A drone's battery pack needs an inner wall that closes its polycarbonate case and runs in the aircraft's rails. The case is 163.8 mm long and 82 high, with 1.6 mm walls and 5 mm corners, and inside its front end a socket takes up 14 mm of length. The rails are two facing slots, 3.4 mm wide, with roofs 88 mm apart and retaining lips 83 apart; the aircraft's body lies flush with their inner side. The whole pack weighs 1.35 kg and is pushed in by feel, in the field. Packs must fit either side of the aircraft, turned over about their long axis. With two per aircraft, that makes 2,000 a year.

The wall must join a polycarbonate case for good and stand next to lithium cells. I mould it in flame-retardant polycarbonate, so that the two can be welded. On a flat face, though, an ultrasonic weld would take only here and there along the case's rim, and hold weakly. So the face has a ridge that melts first, 0.5 mm high and 0.6 wide at its foot. It runs along the middle of the rim's 1.6 mm, all round except for 36 mm in the middle of the front, where the socket sits.

It is a plate 163.8 mm long, 87.2 high and 2.8 thick. That leaves 0.4 mm at each rail roof and 0.6 in the slot's width, and the edges sit 2.1 mm behind the lips. Above and below the case the plate stands out 2.6 mm, and these strips are the runners.

For entry by feel, the first 8 mm taper by 1.4 mm at top, bottom and on the inner face. A lip 2 mm high and 1.2 thick sits 0.15 mm inside the case's top, bottom and rear walls and locates it for welding. The lip starts 16.7 mm from the front to clear the socket. With no lip across the front, nothing stops the case from sliding back, so the welding fixture must hold the front ends of case and plate flush. The inner face has a recess 1 mm deep. Top and bottom are alike, so a pack turned over fits the other side.

The part in FreeCAD (millimetres):

```python
"""Battery back."""

import math

import FreeCAD as App
import Part
from FreeCAD import Vector

BATTERY_L = 163.8
BATTERY_H = 82
BATTERY_CORNER = 5
BATTERY_WALL = 1.6
BATTERY_BACK, BATTERY_SEAM, BATTERY_RAIL_H, BATTERY_NOSE, BATTERY_TAPER = 13.3, 16.1, 87.2, 8, 1.4
RIDGE_H, RIDGE_W, RIDGE_SLOPE, RIDGE_GAP = 0.5, 0.6, 30, 36  # the weld's ridge, and its gap for the socket


def outline(points):
    return Part.Face(Part.makePolygon([*points, points[0]]))


def battery_face(x, front_in, rear_in, edge_in, corner):
    """The battery's rounded outline in the upright plane at x, moved in from its ends and its long edges."""
    y0, y1 = front_in, BATTERY_L - rear_in
    z = BATTERY_H / 2 - edge_in
    c, m = corner, corner * (1 - math.sqrt(0.5))

    def line(a, b):
        return Part.LineSegment(Vector(x, *a), Vector(x, *b)).toShape()

    def arc(a, b, c):
        return Part.Arc(Vector(x, *a), Vector(x, *b), Vector(x, *c)).toShape()

    return Part.Wire([
        line((y0 + c, -z), (y1 - c, -z)),
        arc((y1 - c, -z), (y1 - m, -z + m), (y1, -z + c)),
        line((y1, -z + c), (y1, z - c)),
        arc((y1, z - c), (y1 - m, z - m), (y1 - c, z)),
        line((y1 - c, z), (y0 + c, z)),
        arc((y0 + c, z), (y0 + m, z - m), (y0, z - c)),
        line((y0, z - c), (y0, -z + c)),
        arc((y0, -z + c), (y0 + m, -z + m), (y0 + c, -z)),
    ])


def prism(x, height, draft, front_in, rear_in, edge_in, corner):
    """The battery's outline raised from x (sunk, if height is negative), narrowing by draft."""
    d = abs(height) * math.tan(math.radians(draft))
    near = battery_face(x, front_in, rear_in, edge_in, corner)
    far = battery_face(x + height, front_in + d, rear_in + d, edge_in + d, corner - d)
    return Part.makeLoft([near, far], True, True)


def make_battery_back():
    """Its edges run in the aircraft's rails, and its tapered nose finds them.

    x = 0 is the aircraft's middle, 13 from the inner side of the rails' slots; y = 0 is the plate's front end, and z = 0 its mid-height.
    """
    h = BATTERY_RAIL_H / 2
    edge = [(0, h - BATTERY_TAPER), (BATTERY_NOSE, h), (BATTERY_L, h)]
    points = [*edge, *((y, -z) for y, z in reversed(edge))]
    back = outline([Vector(BATTERY_BACK, y, z) for y, z in points]).extrude(Vector(BATTERY_SEAM - BATTERY_BACK, 0, 0))
    back = back.makeFillet(2, [e for e in back.Edges if e.BoundBox.XLength > 1])

    nose = outline([
        Vector(BATTERY_BACK, 0, -h),
        Vector(BATTERY_BACK + BATTERY_TAPER, 0, -h),
        Vector(BATTERY_BACK, BATTERY_NOSE, -h),
    ]).extrude(Vector(0, 0, 2 * h))
    back = back.cut(nose)
    back = back.cut(prism(BATTERY_BACK, 1, 30, 10, 10, 7, 5))

    foot, tip = (BATTERY_WALL - RIDGE_W) / 2, BATTERY_WALL / 2 + 0.01  # the ridge meets the middle of the case's rim, and melts first
    ridge = prism(BATTERY_SEAM, RIDGE_H, RIDGE_SLOPE, foot, foot, foot, BATTERY_CORNER - foot)
    ridge = ridge.cut(prism(BATTERY_SEAM + RIDGE_H, -RIDGE_H, RIDGE_SLOPE, tip, tip, tip, BATTERY_CORNER - tip))
    ridge = ridge.cut(Part.makeBox(RIDGE_H + 1, 4, RIDGE_GAP, Vector(BATTERY_SEAM, -2, -RIDGE_GAP / 2)))

    lip = BATTERY_WALL + 0.15
    rim = prism(BATTERY_SEAM, 2, 1, 16, lip, lip, BATTERY_CORNER - lip)
    rim = rim.cut(prism(BATTERY_SEAM + 2, -2, 1, 14, lip + 1.2, lip + 1.2, 2))
    return back.fuse(ridge).fuse(rim).removeSplitter()


result = make_battery_back()
Part.show(result)
```
